- Two of these, an upper and a lower, form the pod at the end of a drone's arm and carry a motor each.
- Datum: rotor axis, x outward along the arm, z from the pod's mid-plane.
- Arm tube: 30 mm, axis at z = 0, ending at x = -46. A 3 mm pin enters it vertically at x = -80.
- Motor: 88 mm across. Its mounting face is at z = 20, with a 28 mm spigot 1.5 mm long, four M4 screws on a 50 mm circle at 45°, and an 11.5 mm lead sleeve at y = -33.
- Inside, per half: a controller, 58 × 27 × 12 mm, against the motor wall. Cables arrive from the tube.
- Lamp: a body 12 × 10 mm through the outer wall at z = 0.
- Load: 78 N thrust and 3.5 N·m from each motor.
- Spray; trapped water must run out.
- 400 a year.

Making upper and lower half the same part doubles the batch and halves the programs. Each half has four 3.4 mm holes on one side and four M3 threads on the other; turned over, they meet.

I mill it from 6061-T6 plate, which also carries controller heat outward, and anodise it. The drum is 87 mm across, just inside the motor's outline, with 3 mm walls. Its inside is 17 mm deep, enough for the 12 mm controller and the leads.

The neck grips 52 mm of tube. Its joint face is cut back 0.5 mm, so two halves leave a 1 mm gap and the screws clamp the tube before the faces meet. The 3 mm pin hole fixes the pod's angle. Inside corners of the outline have 3.2 mm fillets to suit the cutter. A 2.5 mm hole in the side wall, close to the motor wall, drains the half that hangs below to within 0.25 mm of that wall. The motor's spigot sits in a 28 mm recess, not in a hole right through the wall: the 27 mm controller wouldn't cover such a hole, so water would run in there, 1.5 mm and more below the wall's inner face, and stand on the motor's bearing. The recess is 2 mm deep from the motor's side, which clears the spigot's end by 0.5 mm and leaves 1 mm of wall.

The part in build123d (millimetres):

```python
"""Pod half."""

import math
from build123d import *

LEAD_IN = 0.5
CLEAR = {2: 2.4, 3: 3.4, 4: 4.5, 5: 5.5, 6: 6.6, 8: 9}
RETAINER_GAP = 0.03
BASE_Z0 = 20
BASE_SPIGOT_D = 28
SPIGOT_RECESS = 2  # not through the wall, which keeps water off the motor's bearing
BASE_SCREW_PCD = 50
LEAD_R = 33
LEAD_SLEEVE = 12
DRUM_D, DRUM_WALL = 87, 3
POD_LUG_R, POD_LUG_D, POD_LUG_H, POD_FILLET = 47.5, 8, 8, 3.2
NECK_D, NECK_START, NECK_END, NECK_BLEND = 36, -45, -98, 6.5
NECK_LUG_X, NECK_LUG_Y, SPOT_FACE_D = (-68, -88), 21.5, 6.5
TUBE_STOP, POD_DOWEL_X, POD_PASSAGE, NECK_RELIEF = -46, -80, (22, 10), 0.5
POD_LAMP_NOTCH = (12, 5)
POD_DRAIN_D = 2.5
POD_DRAIN_Z = 15.5
ARM_D = 30
X, Y, Z = Vector(1, 0, 0), Vector(0, 1, 0), Vector(0, 0, 1)
ON_BASE = (Align.CENTER, Align.CENTER, Align.MIN)


def polar(radius, angle):
    return radius * math.cos(math.radians(angle)), radius * math.sin(math.radians(angle))


def square(pcd):
    return [polar(pcd / 2, angle) for angle in (45, 135, 225, 315)]


def at_height(points, z):
    return [(x, y, z) for x, y in points]


def outline(points, radius=0, inset=0, plane=Plane.XY):
    """A closed polygon as a sketch, drawn in by inset, with rounded corners."""
    with BuildSketch(plane) as sketch:
        Polygon(*points, align=None)
        if inset:
            offset(amount=-inset, kind=Kind.INTERSECTION)
        if radius:
            fillet(sketch.vertices(), radius)
    return sketch.sketch


def prism(points, z0, z1, radius=0, inset=0, mode=Mode.ADD):
    return extrude(outline(points, radius, inset, Plane.XY.offset(z0)), z1 - z0, dir=Z, mode=mode)


def block(x0, x1, y0, y1, z0, z1, radius=0, mode=Mode.ADD):
    return prism([(x0, y0), (x1, y0), (x1, y1), (x0, y1)], z0, z1, radius, mode=mode)


def pegs(starts, along, d, length, mode=Mode.ADD):
    with Locations(*[Plane(start, z_dir=along) for start in starts]):
        Cylinder(d / 2, length, align=ON_BASE, mode=mode)


def holes(starts, along, d, depth):
    pegs(starts, along, d, depth, Mode.SUBTRACT)


def lead_in(starts, along, d, size=LEAD_IN):
    with Locations(*[Plane(start, z_dir=along) for start in starts]):
        Cone(d / 2 + size, d / 2 - LEAD_IN, size + LEAD_IN, align=ON_BASE, mode=Mode.SUBTRACT)


def inside_corners(sketch):
    """The sharp re-entrant corners of a sketch, which a cutter leaves round."""
    face = sketch.faces()[0]
    around = lambda v: sum(face.is_inside((v.X + dx, v.Y + dy, 0)) for dx, dy in (polar(0.05, a + 5) for a in range(0, 360, 10)))
    return [v for v in sketch.vertices() if around(v) > 19]


DRUM_LUGS = square(2 * POD_LUG_R)
NECK_LUGS = [(x, side * NECK_LUG_Y) for x in NECK_LUG_X for side in (1, -1)]
POD_SCREWS = [(x, y) for x, y in DRUM_LUGS + NECK_LUGS if y > 0]
POD_THREADS = [(x, -y) for x, y in POD_SCREWS]


def pod_plan(drum_lugs):
    with BuildSketch() as plan:
        Circle(DRUM_D / 2)
        Rectangle(-NECK_END, NECK_D, align=(Align.MAX, Align.CENTER))
        with Locations(*[(x, 0) for x in NECK_LUG_X]):
            SlotCenterToCenter(2 * NECK_LUG_Y, POD_LUG_D, 90)
        for angle in (45, 135) if drum_lugs else ():
            SlotCenterToCenter(2 * POD_LUG_R, POD_LUG_D, angle)
        fillet(inside_corners(plan), POD_FILLET)
    return plan.sketch


def neck_waste():
    """What lies above the neck's round back and its flanges, seen from its end."""
    with BuildSketch() as neck:
        Circle(NECK_D / 2)
        Rectangle(DRUM_D, 2 * POD_LUG_H)
        fillet(inside_corners(neck), NECK_BLEND)
    with BuildSketch(Plane.YZ.offset(NECK_END)) as waste:
        Rectangle(DRUM_D - 2, DRUM_D)
        add(neck.sketch, mode=Mode.SUBTRACT)
    return waste.sketch


floor = BASE_Z0 - DRUM_WALL
with BuildPart() as half:
    extrude(pod_plan(True), POD_LUG_H, dir=Z)
    extrude(pod_plan(False), BASE_Z0, dir=Z)
    extrude(neck_waste(), NECK_START - NECK_END, dir=X, mode=Mode.SUBTRACT)
    block(NECK_END, NECK_START, -DRUM_D / 2, DRUM_D / 2, 0, NECK_RELIEF, mode=Mode.SUBTRACT)
    holes([(0, 0, 0)], Z, DRUM_D - 2 * DRUM_WALL, floor)
    holes([(NECK_END, 0, 0)], X, ARM_D, TUBE_STOP - NECK_END)
    block(TUBE_STOP - 5, 0, -POD_PASSAGE[0] / 2, POD_PASSAGE[0] / 2, 0, POD_PASSAGE[1], mode=Mode.SUBTRACT)
    block(0, DRUM_D, -POD_LAMP_NOTCH[0] / 2, POD_LAMP_NOTCH[0] / 2, 0, POD_LAMP_NOTCH[1], mode=Mode.SUBTRACT)
    holes([(0, 0, BASE_Z0)], -Z, BASE_SPIGOT_D, SPIGOT_RECESS)
    lead_in([(0, 0, BASE_Z0)], -Z, BASE_SPIGOT_D)
    holes(at_height(square(BASE_SCREW_PCD), floor), Z, CLEAR[4], DRUM_WALL)
    holes([(0, -LEAD_R, floor)], Z, LEAD_SLEEVE, DRUM_WALL)
    holes([(POD_DOWEL_X, 0, 0)], Z, 3 + RETAINER_GAP, BASE_Z0)
    holes([(0, DRUM_D / 2, POD_DRAIN_Z)], -Y, POD_DRAIN_D, 2 * DRUM_WALL)
    holes(at_height(NECK_LUGS, POD_LUG_H), Z, SPOT_FACE_D, BASE_Z0)
    holes(at_height(POD_SCREWS, 0), Z, CLEAR[3], POD_LUG_H)
    holes(at_height(POD_THREADS, 0), Z, 3, POD_LUG_H)

result = half.part
```
